Dust in a cleanroom robot collects in a lift-out box with a bag of 178 × 68 × 206 mm. Measure from the middle of its underside. Air enters and leaves through two 33 mm ports, 73 mm fore and aft, which stand on foam rings of 52 mm. The bag's 36 mm rubber collar, 12 mm ahead of the bag's middle, stretches over the rear port. At 185 mm up, the box passes an opening of 374 × 88 mm with 13 mm corners. A notch in its front end, 5 mm wide, 4 mm deep and 20 mm to the right of the middle (looking forward), must make wrong fitting impossible: a mirrored box has a like opening on the left. The lid's 381 × 95 mm flange lies on a 2 mm seal, 218.5 mm up. Four 40 mm clips, 120 mm fore and aft on both long sides, grip 8 mm over lid flange (3 mm), seal and box. The box holds 3 kg of dirt, at up to 0.08 bar of vacuum. 800 a year.

Vacuum is the main load. Held only at its ends, 358 mm apart, a 3.5 mm wall would see 0.008 × 358² / (2 × 3.5²) = 42 MPa. A cross web, 160 mm high, cuts the longest span to about 190 mm and the stress to 12 MPa. It stands 12 mm ahead of the middle, so the bag fits behind it, and air passes over its top to the front port.

Polycarbonate is tough if a full box is dropped, and injection moulding gives the deep tub, web and port collars in one piece. But it is notch-sensitive, and a drop could crack it along sharp inner edges. So the edges round the floor, at the web's foot and up its ends, and at the collars' roots have a radius of 1.5 mm. Only the web's top edge meets the two walls squarely in the program; there the toolmaker rounds the core's two short edges to 1.5 mm by hand. With 1° of draft the box grows from about 365 × 79 mm at the floor to 373 × 87 mm at the rim, and leaves 1 mm all round in the opening.

The 3 mm flange completes the clips' 8 mm grip. Under it, a lead-in and a groove take each clip's jaw, with a guard rib at each end. A 3 mm wide rib on the front end fits the notch. The rear port's 22 mm collar holds the bag.

The model, in CadQuery:

```python
"""Red box. The middle of its underside lies at (0, 0, 474.5); its front points to -x and its right side to +y."""

from math import radians, tan
import cadquery as cq

SIDES = (-1, 1)  # left, right
WALL = 3  # of the flanges on box and lid
DRAFT = 1
WELL_Z = 660
BOX_L = 372
BOX_W = 86
BOX_R = 12
BOX_WALL = 3.5
BOX_WEB_X, BOX_WEB_H, BOX_WEB_T = -12, 160, (4.4, 1.6)  # it props the walls against the vacuum; root and top
BOX_FILLET = 1.5  # of the inner edges, since polycarbonate is notch-sensitive
BOX_KEY, BOX_KEY_Y, BOX_KEY_Z = (3, 4), 20, 630  # width and height of the rib, outboard of the middle, that lets a box only into its own opening, one way round
BOX_Z = 474.5
BOX_RIM_Z = 693
BOX_FLANGE = 4.5
BOX_SEAL = 2
PORT_PITCH, PORT_BORE, PORT_H = 146, 33, 22
CLIP_PITCH = 240
CLIP_L = 40
CLIP_EAR = 3
CLIP_PLAY = 0.3
CLIP_GAP = 2 * WALL + BOX_SEAL
CLIP_GROOVE = (-2.3, 1.7, 0.8)
CLIP_RAMP = (0.9, 0.7)
GUARD_T, GUARD_Z = 2, 672  # the ribs beside each clip


def box_plan(z, inset=0):
    grow = 2 * ((z - WELL_Z) * tan(radians(DRAFT)) - inset)
    plan = cq.Sketch().rect(BOX_L + grow, BOX_W + grow).vertices().fillet(BOX_R + grow / 2)
    return plan.moved(cq.Location((0, 0, z)))


def drafted(bottom, top, inset=0):
    """The box's plan, lofted between two levels."""
    return cq.Workplane("XY").placeSketch(box_plan(bottom, inset), box_plan(top, inset)).loft(ruled=True)


PORTS = [(u * PORT_PITCH / 2, 0) for u in SIDES]


def port_cones(bottom_r, top_r):
    cone = cq.Solid.makeCone(bottom_r, top_r, PORT_H)
    return cq.Workplane("XY", origin=(0, 0, BOX_Z)).pushPoints(PORTS).eachpoint(lambda loc: cone.moved(loc), True)


def clip_places():
    """Each clip's frame: in the middle of the seal at the flanges' edge, y up and z away from the box."""
    return [
        cq.Plane((u * CLIP_PITCH / 2, s * (BOX_W / 2 + BOX_FLANGE), BOX_RIM_Z + BOX_SEAL / 2), (-s, 0, 0), (0, s, 0))
        for s in SIDES
        for u in SIDES
    ]


def beside_clip(profile, t):
    """A rib at each end of a clip, from corners (up, out) in the clip's frame; it is t thick at the first corner, and thins toward the second."""
    (root, _), (tip, _) = profile[:2]
    side = cq.Workplane("YZ", origin=(-CLIP_L, 0, 0)).polyline(profile).close().extrude(2 * CLIP_L)
    return (
        cq.Workplane("XZ", origin=(0, root, 0))
        .rarray(CLIP_L + 2 * CLIP_PLAY + t, 1, 2, 1)
        .rect(t, 20)
        .extrude(root - tip, taper=0.6)
        .intersect(side)
    )


def make_hollow():
    floor, web_top = BOX_Z + BOX_WALL, BOX_Z + BOX_WEB_H
    root, top = BOX_WEB_T[0] / 2, BOX_WEB_T[1] / 2
    web = (
        cq.Workplane("XZ", origin=(BOX_WEB_X, 0, 0))
        .polyline([(-root, BOX_Z), (root, BOX_Z), (top, web_top), (-top, web_top)])
        .close()
        .extrude(BOX_W, both=True)
    )

    def is_rounded(edge):
        m = edge.Center()
        return m.z < floor + 0.01 or (abs(m.x - BOX_WEB_X) < root and abs(m.y) > 1)

    return (
        drafted(floor, web_top, BOX_WALL)
        .cut(web)
        .cut(port_cones(PORT_BORE / 2 + 2.5, PORT_BORE / 2 + 2.2))  # the ports' collars; the bag is stretched over the rear one
        .edges()
        .filter(is_rounded)  # all edges on the floor are rounded, and those up the web's ends
        .fillet(BOX_FILLET)
        .union(drafted(web_top, BOX_RIM_Z, BOX_WALL), clean=False)  # the room over the web, whose top's two ends the toolmaker rounds by hand
    )


def make_red_box():
    under, (ramp_in, ramp_up), (groove, groove_w, groove_depth) = -CLIP_GAP / 2, CLIP_RAMP, CLIP_GROOVE
    flange = (
        cq.Workplane("XY", origin=(0, 0, BOX_RIM_Z - WALL))
        .rect(BOX_L + 2 * BOX_FLANGE, BOX_W + 2 * BOX_FLANGE)
        .extrude(WALL)
        .edges("|Z")
        .fillet(BOX_R + BOX_FLANGE)
    )
    box = drafted(BOX_Z, BOX_RIM_Z).union(flange)

    # guard ribs, and the lead-in and the groove for the clip's barbs
    foot = GUARD_Z - BOX_RIM_Z - BOX_SEAL / 2
    guards = beside_clip([(under, 0), (foot, -BOX_FLANGE), (under, -BOX_FLANGE)], GUARD_T)
    lead_in = (
        cq.Workplane("YZ", origin=(-CLIP_L / 2 - CLIP_PLAY, 0, 0))
        .polyline([(under, -ramp_in), (under + ramp_up, 0), (under, 0)])
        .close()
        .extrude(CLIP_L + 2 * CLIP_PLAY)
    )
    barb_groove = cq.Workplane("XY", origin=(0, under, groove)).box(CLIP_L - 2 * CLIP_EAR, 2 * groove_depth, groove_w)
    for place in clip_places():
        box = (
            box.union(guards.val().moved(place.location))
            .cut(lead_in.val().moved(place.location))
            .cut(barb_groove.val().moved(place.location))
        )

    # the key
    key = (
        cq.Workplane("XY", origin=(-BOX_L / 2, BOX_KEY_Y, BOX_RIM_Z - WALL))
        .rect(2 * BOX_KEY[1], BOX_KEY[0])
        .extrude(BOX_KEY_Z - BOX_RIM_Z + WALL, taper=0.55)
    )
    return (
        box.union(key)
        .cut(make_hollow(), clean=False)
        .cut(port_cones(PORT_BORE / 2 + 0.3, PORT_BORE / 2), clean=False)  # the ports' bores
    )


result = make_red_box()
```
